We need the cross member of a small tractor rake's hitch frame, 1,500 a year. Take its own centre as datum.

Two upright 8 mm steel plates stand near its ends, their outer faces 251 mm either side of centre. Each has a 51 mm square window that the member passes through, and it is welded in all round. A socket with 51 mm between its upper and lower plates clamps the middle, with vertical M10 bolts at 0 and 65 mm either side.

The socket brings in 2,000 N rearward and a twisting moment of 670 N m, which the two uprights share. Outside the uprights, hitch link balls start 6 mm from the plate faces, on pins 63 mm ahead of the member's axis. The frame works in wet soil and stands outdoors.

A closed section suits a member that is twisted between its middle and its ends. Square tube 50 × 50 × 4 mm in S235 fills the windows and the socket with 1 mm to spare for stock tolerance and coating. Each half carries 335 N m, so the shear is 335,000 / (2 × 46² × 4) = 20 MPa.

The tube is 510 mm long. It stands 4 mm proud of each upright, which gives the outside weld a ledge and still stops short of the link balls.

Three 11 mm holes for the M10 bolts go through both the top and the bottom wall on the centre line. They are drilled in one jig so that the bolts pass straight. The ends stay open and sawn square. The tube is powder coated together with the welded frame.

CAD program (FreeCAD, mm):

```python
"""Cross tube."""

import FreeCAD as App
import Part
from FreeCAD import Vector

TUBE, TUBE_WALL, TUBE_R = 50, 4, 6  # square tube: side, wall, outside corner radius
JOINT_HOLE = 11
CROSS_BOLTS = [-65, 0, 65]
FRAME_W = 502
CROSS_L = FRAME_W + 8


def rounded_bar(side, radius):
    bar = Part.makeBox(side, CROSS_L, side, Vector(-side / 2, -CROSS_L / 2, -side / 2))
    long_edges = [e for e in bar.Edges if abs(e.tangentAt(e.FirstParameter).y) > 0.9]
    return bar.makeFillet(radius, long_edges)


bore = rounded_bar(TUBE - 2 * TUBE_WALL, TUBE_R - TUBE_WALL)

holes = [
    Part.makeCylinder(JOINT_HOLE / 2, TUBE + 2, Vector(0, y, -TUBE / 2 - 1))
    for y in CROSS_BOLTS
]

tube = rounded_bar(TUBE, TUBE_R).cut(bore)
for hole in holes:
    tube = tube.cut(hole)

result = tube
Part.show(result)
```
